This rocker turns a screw's push into a press on the end of a ball joint's stud, in a garage hand tool. Take the pivot axis as datum, with the tool's fork above it. The stud's end bears down on the rocker 45.5 mm to one side with 29 kN, about 8 mm below the axis when the rocker is level. The screw, with a domed tip of 5.5 mm radius, bears down 67.5 mm to the other side with 19.5 kN, 11 mm below the axis.

A 10.85 mm pin carries it between two lugs 21.4 mm apart, under a roof 10.8 or 25.8 mm above the axis, which meets the lugs in 4 mm rounds. Under load it swings 10 degrees each way, and opens to 22 under the higher roof, and the screw's tip must be free to slide along it without being forced sideways when level. Salt, oil and sudden release are normal. Yearly need: 4,000.

With both ends pushed down and the pin pushing up, the bending peaks at the pivot, so the rocker is deepest there, about 34 mm, and tapers both ways. The crown is a 10.5 mm radius round an 11 mm bore: 5 mm of wall, and still about 0.3 mm under the lower roof at any angle. The rims are rounded by 3.5 mm to clear the rounds in the roof's corners.

In front of the crown the back dips to make the nose. The worst section is 24 mm from the pivot, where 29 kN x 21.5 mm on a depth of 16 mm gives about 750 MPa. That calls for 42CrMo4 at 48 HRC.

The tail's top slopes by 14 degrees, which would push the screw aside with 19.5 x tan 14° = 4.9 kN. A level track, 1.7 mm deep under the screw and with a 6 mm round bottom, removes that when the rocker is level and lets the dome slide.

It is drop forged on its side. The cheeks are milled to 21 mm, 0.2 mm clear of each lug, the track is cut with a 12 mm ball-nosed mill, the bore is reamed, and nickel-chrome keeps the salt off. At 48 HRC the hydrogen from plating can crack the rocker under load, so it must be baked at about 200 °C for some 20 hours, starting within 4 hours of plating.

CAD program (FreeCAD, mm):

```python
"""Lever."""

import FreeCAD as App
import Part
from FreeCAD import Vector
from math import radians, tan

hole_d = 11
lever_w, nose_len, tail_len, lever_end_r, lever_edge_r = 21, 66.5, 85, 9.5, 3.5
tail_rise, tail_slope = 7.5, 14
track_x, track_z, track_r = 66.5, -11, 6  # the screw's tip sits 1.7 deep in a level track, so that the slope doesn't bend it
bore_chamfer = 0.3
tail = [(x, tail_rise - x * tan(radians(tail_slope)), r) for x, r in ((15, 15), (90, 0))]
crown = (-3, 13.5, 10.5)
back = [(-70, -4, 0), (-22, -12.5, 22), crown, *tail]
belly = [(90, -26, 0), (26, -18, 85), (-26.5, -29.5, 115), (-70, -14.5, 0)]

# The lever from above, with its round ends
lever_plan = Part.makeBox(
    nose_len + tail_len, lever_w, 2 * tail_len, Vector(-nose_len, -lever_w / 2, -tail_len)
)
upright_edges = [e for e in lever_plan.Edges if e.BoundBox.ZLength > tail_len]
lever_plan = lever_plan.makeFillet(lever_end_r, upright_edges)

points = [Vector(x, -lever_w, z) for x, z, r in back + belly]
outline = Part.makePolygon(points + points[:1])
lever = Part.Face(outline).extrude(Vector(0, 2 * lever_w, 0))
for x, z, r in back + belly:
    if r:
        corner = Vector(x, 0, z)
        edge = min(lever.Edges, key=lambda e: e.CenterOfMass.distanceToPoint(corner))
        lever = lever.makeFillet(r, [edge])

lever = lever.common(lever_plan).removeSplitter()
end_edges = [
    e
    for e in lever.Edges
    if e.BoundBox.ZLength < 0.01
    and (e.CenterOfMass.x < -nose_len + 0.01 or e.CenterOfMass.x > tail_len - 0.01)
]
lever = lever.makeFillet(lever_edge_r, end_edges)  # runs on round both rims

lever = lever.cut(
    Part.makeCylinder(hole_d / 2, 2 * lever_w, Vector(0, -lever_w, 0), Vector(0, 1, 0))
)
sink_r = hole_d / 2 + bore_chamfer
for cheek in (-1, 1):
    lever = lever.cut(
        Part.makeCone(
            sink_r, 0, sink_r, Vector(0, cheek * lever_w / 2, 0), Vector(0, -cheek, 0)
        )
    )

# track for the screw's tip
track_start = Vector(track_x, 0, track_z + track_r)
track = Part.makeCylinder(
    track_r, tail_len + track_r - track_x, track_start, Vector(1, 0, 0)
).fuse(Part.makeSphere(track_r, track_start, Vector(1, 0, 0), -90, 0, 360))

result = lever.cut(track)
Part.show(result)
```
